Inside a magnetizing fixture, leaked water must not reach parts at 1,000 V. Design the barrier that stands on the base plate between them. Zero is the bore axis at the base plate's top; y runs to the rear.

**Wet side:** a 50 mm drain hatch at zero, and water fittings at the front right, whose earth strap begins at x = 44.

**Live side:** sockets at the front left, and bus bars that reach x = 37, lie 54 to 57 mm high and drop to 26.5 mm at the sockets.

**Boundaries:** front panel at y = -146.7, left wall at x = -137.5, coil head 60 mm above the base. The head is lowered in afterwards and must not touch the barrier. Two legs of the head, 20 mm thick, stand at ±85, -45.

The base plate can take a groove up to 2 mm deep along any line you choose. Splashes and puddles are the concern, not a jet. The volume is 40 a year.

One strip with one bend can part the two areas without a joint that might leak. It is 2 mm flame-retardant polycarbonate, which insulates; it is routed flat, as a laser would char the edges, then bent.

From the front panel it runs back at x = 41, with 3 mm to the bus bars and 2 mm to the earth strap. It then turns left along y = -31, where it passes 5 mm from the hatch and 3 mm from the left leg. The inside radius of the bend is 10 mm, five times the thickness, which is gentle on the sheet.

The strip is 61.4 mm high. Two millimetres stand in the groove, where silicone seals the foot against puddles. The other 59.4 mm rise 2.4 mm above the bus bars and end 0.6 mm below the head.

The ends stay 0.6 mm from the front panel and 2.5 mm from the left wall, so the strip goes in without force. A jet could pass these gaps; the brief allows that. A puddle could seep through them too, but would lie well below the live parts.

The model, in FreeCAD:

```python
"""Splash wall. Parts sockets and bus bars from leaked water and from chips that fall out of the bore.

Z = 0 is the floor of the groove, 2 mm below the base plate's top; x and y are the brief's.
"""

import math

import FreeCAD as App
import Part
from FreeCAD import Vector

PLAY = 0.1  # in close seats
ROOM = 0.6  # gap to the front panel and below the head
SEAT = 2  # depth of the groove in the base plate
POST_Y = 154
GROOVE_W = 5.5
FRONT_T = 10
TONGUE_T = GROOVE_W - PLAY
WALL_X = 41
WALL_Y = -31
WALL_END = -135
WALL_T = 2
WALL_BEND = 10
FRONT = -POST_Y - TONGUE_T / 2
WALL_START = FRONT + FRONT_T + ROOM
LEG_H = 60
WALL_H = SEAT + LEG_H - ROOM


def wall_outline(width):
    radius = WALL_BEND + WALL_T / 2
    center = Vector(WALL_X - radius, WALL_Y - radius, 0)

    def side(offset):
        r = radius + offset
        start = Vector(WALL_X + offset, WALL_START, 0)
        bend_start = center + Vector(r, 0, 0)
        bend_mid = center + Vector(r * math.cos(math.pi / 4), r * math.sin(math.pi / 4), 0)
        bend_end = center + Vector(0, r, 0)
        end = Vector(WALL_END, WALL_Y + offset, 0)
        edges = [
            Part.LineSegment(start, bend_start).toShape(),
            Part.Arc(bend_start, bend_mid, bend_end).toShape(),
            Part.LineSegment(bend_end, end).toShape(),
        ]
        return start, end, edges

    outer_start, outer_end, outer = side(width / 2)
    inner_start, inner_end, inner = side(-width / 2)
    far_end = Part.LineSegment(outer_end, inner_end).toShape()
    near_end = Part.LineSegment(inner_start, outer_start).toShape()
    return Part.Face(Part.Wire(outer + [far_end] + inner[::-1] + [near_end]))


result = wall_outline(WALL_T).extrude(Vector(0, 0, WALL_H))
Part.show(result)
```
